Please design the front right corner post of a machine frame. It also serves as a cable way: an 8 mm and a 3 mm cable come in from the left just under the top rails, run down inside, and leave to the left just under the middle rail.

Heights are from the post's foot, which stands on a 40 mm wide sill. The middle rail meets the left face from 407 to 447. The top rails meet the left and rear faces from 820 to 860, and the post ends flush with them. All rails are 40 mm wide. The cables pass through rubber grommets for a 25 mm hole, 32 mm across the rim.

The drive's jerks push the top sideways, left and right, with 170 N; count both ends as rigid. Yearly need: 200.

A hollow section does both jobs, so this is a piece of 40 × 40 × 2 tube in S235, 860 long, sawn square and welded in. The 36 mm inside takes both cables with ease.

The two 25 mm holes go through the left wall only, at 379 and 798. There the grommets' rims stay 12 mm below the middle rail and 6 mm below the top one, clear of the welds.

The upper hole sits almost where the bending is greatest. With 170 N and rigid ends the moment there is 170 × (798 − 410) = 66 N m. The hole cuts the section modulus to about 2,000 mm³, which gives 33 MPa, far below yield. The holes are drilled in a jig before welding, and the powder coat comes after it.

CAD program (FreeCAD, mm):

```python
"""Right post."""

import FreeCAD as App
import Part
from FreeCAD import Vector

RIGHT = Vector(1, 0, 0)
TUBE, WALL, CORNER = 40, 2, 4
HALF = TUBE / 2
SILL_Z = 75
TOP_Z = 935
SILL_TOP = SILL_Z + HALF
TOP = TOP_Z + HALF
GROMMET_HOLE = 25
RIGHT_POST_WAYS = (474, 893)


def rounded_bar(size, corner, length):
    """A square bar standing on the origin, with rounded corners."""
    bar = Part.makeBox(size, size, length, Vector(-size / 2, -size / 2, 0))
    upright = [e for e in bar.Edges if e.BoundBox.ZLength > length / 2]
    return bar.makeFillet(corner, upright)


def tube(length, holes):
    """A length of square tube along Z, with holes in its walls."""
    part = rounded_bar(TUBE, CORNER, length).cut(rounded_bar(TUBE - 2 * WALL, CORNER - WALL, length))
    for mouth, way, d in holes:
        part = part.cut(Part.makeCylinder(d / 2, WALL + 1, mouth, way))
    return part


result = tube(TOP - SILL_TOP, [(Vector(-HALF, 0, z - SILL_TOP), RIGHT, GROMMET_HOLE) for z in RIGHT_POST_WAYS])
Part.show(result)
```
